Four equal feet carry a robot's painted plastic dome on rubber mounts, 200 a year. Each mount is 16 mm across, stands 222 mm from the robot's axis with its top 60 mm above the floor, and ends in an M5 stud 8 mm long; the dome's inner face is about 25 mm further out, nearly upright, and has two 3 mm holes 24 apart, 39.5 mm above the floor, that a rubber rim hides. The dome weighs some 3 kg and tilts about the top of its pole, 1,076 mm above the floor, so that its lower edge swings 8 mm over a fixed plate whose top is at 35, each mount pushes back with 32 N, and if someone lifts the robot by its dome each foot takes 86 N; no fixing may show outside.

With no screws allowed through the skin, the bracket is bonded to the dome's inner face, and the hidden holes only locate it. Two 2.7 mm pips enter them and stop 0.8 mm under the skin. To reach them, a leg runs down to 38 mm above the floor, 3 above the plate it swings over. It needs that much: when the dome is pushed straight at a foot, the leg sinks by 8 × 242 / 1,041 = 1.9 mm, and the dome's weight has already settled the rubber by about 0.6 mm (7 N on some 12 N/mm), so with a gap of 2 the leg would rub on the plate before the swing ends. The gap of 3 leaves 0.5 mm, and the leg still carries the pips, whose lower edge is at 38.15.

The back follows the dome's curve, which sintering in PA12 gives directly. It is 32 mm wide and about 62 high, some 2,000 mm², so lifting shears the glue with only 0.04 MPa. The foot's 25 mm reach also pries at the glue's upper edge, with 86 × 25 / (32 × 62² / 6) = 0.10 MPa, which is still little for a structural glue.

The foot is 12 mm thick, with a 6 mm hole, 10 deep, for a melted-in M5 insert. Its nose is rounded to the mount's 16 mm. At the wall, 86 N × 25 mm on a section of 32 × 12 mm gives about 3 MPa.

Above the foot the block is hollowed out, leaving a 4 mm back and two 4 mm side webs that brace it.

The model, in build123d:

```python
"""Shell bracket. Bonded in the dome, with two pips on a leg that runs down behind the rim; its foot stands on a rubber mount, with the insert at the origin."""

import functools
from math import acos, asin, atan2, cos, degrees, hypot, radians, sin, sqrt
from build123d import *

FOOT_R, FOOT_Z, LEAN = 252, 33, 3
SKIRT_ARC, SKIRT_END, SHOULDER_ARC, NECK_ARC = 1300, 8, 400, 120
WALL, BOND = 3, 0.1  # shell wall and glue line
POLE_D = 68
NECK_Z = 503
SHELL_R, SHELL_BEARINGS, SHELL_W = 222, (56, 124, 236, 304), 32  # shell brackets
PIP_Z, PIP_PITCH, PIP_HOLE = 39.5, 24, 3  # each is located in two holes of the dome, behind the rim
MOUNT_D = 16
MOUNT_L = 25
PLATE_Z = 30
PLATE_T = 5
PLATE_TOP = PLATE_Z + PLATE_T
UP = (Align.CENTER, Align.CENTER, Align.MIN)
SIDES = (1, -1)


def polar(centre, radius, angle):
    return centre[0] + radius * cos(radians(angle)), centre[1] + radius * sin(radians(angle))


def two(centre, pitch, angle=0):
    return [polar(centre, i * pitch / 2, angle) for i in SIDES]


SKIRT_CENTRE = polar((FOOT_R, FOOT_Z), -SKIRT_ARC, LEAN)
SHOULDER_CENTRE = polar(SKIRT_CENTRE, SKIRT_ARC - SHOULDER_ARC, SKIRT_END)
NECK_CENTRE = polar((POLE_D / 2, NECK_Z), NECK_ARC, LEAN)
ACROSS, RISE = NECK_CENTRE[0] - SHOULDER_CENTRE[0], NECK_CENTRE[1] - SHOULDER_CENTRE[1]
CONE_LEAN = degrees(atan2(RISE, ACROSS) - acos((SHOULDER_ARC + NECK_ARC) / hypot(ACROSS, RISE)))


def skin(z, inset=0):
    """Radius and lean of the dome at a height below its neck."""
    low = z < polar(SKIRT_CENTRE, SKIRT_ARC - inset, SKIRT_END)[1]
    centre, arc = (SKIRT_CENTRE, SKIRT_ARC - inset) if low else (SHOULDER_CENTRE, SHOULDER_ARC - inset)
    lean = degrees(asin((z - centre[1]) / arc))
    return polar(centre, arc, lean)[0], lean


def radial(bearing, radius, z):
    """A place round the pole: Z points out, Y down."""
    return Rot(0, 0, bearing) * Pos(0, radius, z) * Rot(-90, 0, 0)


def round_bar(diameter, start, end, mode=Mode.ADD):
    with Locations((0, 0, min(start, end))):
        Cylinder(diameter / 2, abs(end - start), align=UP, mode=mode)


def bore(diameter, start, end):
    round_bar(diameter, start, end, Mode.SUBTRACT)


@functools.cache
def dome_body(inset=0, past=2):
    """All that lies more than inset under the dome's skin; it runs on past the foot and the neck."""
    foot, knee = (polar(SKIRT_CENTRE, SKIRT_ARC - inset, lean) for lean in (LEAN, SKIRT_END))
    shoulder = polar(SHOULDER_CENTRE, SHOULDER_ARC - inset, CONE_LEAN)
    neck, top = (polar(NECK_CENTRE, -NECK_ARC - inset, lean) for lean in (CONE_LEAN, LEAN))
    low, high = polar(foot, -past, 90 + LEAN), polar(top, past, 90 + LEAN)
    with BuildPart(mode=Mode.PRIVATE) as body:
        with BuildSketch(Plane.XZ):
            with BuildLine():
                Polyline((0, low[1]), low, foot)
                RadiusArc(foot, knee, inset - SKIRT_ARC)
                RadiusArc(knee, shoulder, inset - SHOULDER_ARC)
                Line(shoulder, neck)
                RadiusArc(neck, top, NECK_ARC + inset)
                Polyline(top, high, (0, high[1]), (0, low[1]))
            make_face()
        revolve()
    return body.part


PIPS = [radial(b, sqrt(skin(PIP_Z)[0] ** 2 - x * x), PIP_Z) * Pos(x, 0, 0) for b in SHELL_BEARINGS for x, _ in two((0, 0), PIP_PITCH)]
SHELL_Z = PLATE_TOP + MOUNT_L

place, nose, leg, low = Pos(0, SHELL_R, SHELL_Z).inverse(), MOUNT_D / 2, 20, 3 - MOUNT_L  # the leg ends 3 above the plate, as it sinks by 2.5
with BuildPart() as bracket:
    with BuildSketch(Plane.YZ):
        Polygon((-nose, 0), (leg, 0), (leg, low), (30, low), (30, 40), (18, 40), (-nose, 12), align=None)
    extrude(amount=SHELL_W / 2, both=True)
    with BuildSketch(Plane.XY.offset(low)):
        Circle(nose)
        Polygon((nose, 0), (SHELL_W / 2, 12), (SHELL_W / 2, 30), (-SHELL_W / 2, 30), (-SHELL_W / 2, 12), (-nose, 0), align=None)
    extrude(amount=40 - low, mode=Mode.INTERSECT)
    add(place * dome_body(WALL + BOND), mode=Mode.INTERSECT)
    with BuildPart(mode=Mode.SUBTRACT):
        with Locations((0, 0, 12)):
            Box(SHELL_W - 8, 60, 40, align=UP)
        add(place * dome_body(WALL + BOND + 4), mode=Mode.INTERSECT)
    with Locations(*[place * Rot(0, 0, -SHELL_BEARINGS[0]) * pip for pip in PIPS[:2]]):
        round_bar(PIP_HOLE - 0.3, -0.8, -2 * WALL)
    bore(6, 0, 10)

result = bracket.part
```
